A lip seal at the front of a rotary joint would wear a groove into an expensive hardened shaft. Put a replaceable running surface between them.

Datum: the front bearing's face. The shaft is 19.98 mm in diameter. A pulley's rear face sits 35 mm ahead of the datum, and the sleeve fills the space up to it. The seal is a 25 x 35 x 7 and runs from 9 to 16 mm. The shaft has an O-ring, 17 x 2, in a groove of 17 mm floor diameter centred 27.3 mm ahead of the datum. It must keep grease in and turn the sleeve. The sleeve slides on from the pulley's side, over that O-ring.

Speed reaches 1,250 rpm, with grease inside and damp air outside. Spares should be cheap; production takes 40 a year.

A plain ring in 304 stainless is enough: it will not rust under the lip, and at 1.6 m/s surface speed a worn one is simply replaced. It is turned, then plunge ground to Ra 0.2 to 0.8 µm where the lip runs, because the fine thread that turning leaves would pump grease out or damp in.

The outside is 25 mm for the seal. The bore is 20.05 mm, a slip fit on the 19.98 mm shaft, so it comes off without a puller. That bore squeezes the 2 mm O-ring to about 1.5 mm, which seals the gap and carries the sleeve round.

The length is 35 mm, from bearing to pulley. The end that goes on first has a 0.8 mm bore chamfer. Its mouth is 21.65 mm wide, more than the 21 mm of the free O-ring, so it does not shear the rubber. Outside chamfers of 0.5 mm protect the seal's lip.

The model, in build123d:

```python
"""Seal sleeve. z runs toward the pulley; the brief's datum, the front bearing's face, lies at z = -12."""

import math
from build123d import *

PULLEY_AT = 23
SHAFT_D = 20
SWIVEL_BEARINGS = (-26, -40, -64)


def outline(points, radius=0):
    """A polygon with rounded corners; a third number is that corner's own radius."""
    with BuildSketch() as shape:
        Polygon(*[p[:2] for p in points], align=None)
        for p in points:
            if r := p[2] if len(p) > 2 else radius:
                fillet(shape.vertices().sort_by_distance((p[0], p[1], 0))[0], r)
    return shape.sketch


def chamfered(profile):
    """The corners (diameter, z) of a turned profile; a third number is a 45 degree chamfer between that diameter and its face."""
    points = []
    for k, (d, z, *edge) in enumerate(profile):
        if not edge:
            points.append((d, z))
            continue
        for other in (k - 1, k + 1):
            d1, z1 = profile[other % len(profile)][:2]
            points.append((d + math.copysign(2 * edge[0], d1 - d), z) if z1 == z else (d, z + math.copysign(edge[0], z1 - z)))
    return points


def turned(profile):
    """The half section, in the XZ plane, of a piece that is turned about z."""
    return Plane.XZ * outline([(d / 2, z) for d, z in chamfered(profile)])


BEARING_W = 14
SLIP_BORE = SHAFT_D + 0.05
BEARINGS_FRONT = SWIVEL_BEARINGS[0] + BEARING_W
SEAL_SLEEVE = [(SLIP_BORE, BEARINGS_FRONT, 0.8), (25, BEARINGS_FRONT, 0.5), (25, PULLEY_AT, 0.5), (SLIP_BORE, PULLEY_AT, 0.3)]

with BuildPart() as sleeve:
    revolve(turned(SEAL_SLEEVE))

result = sleeve.part
```
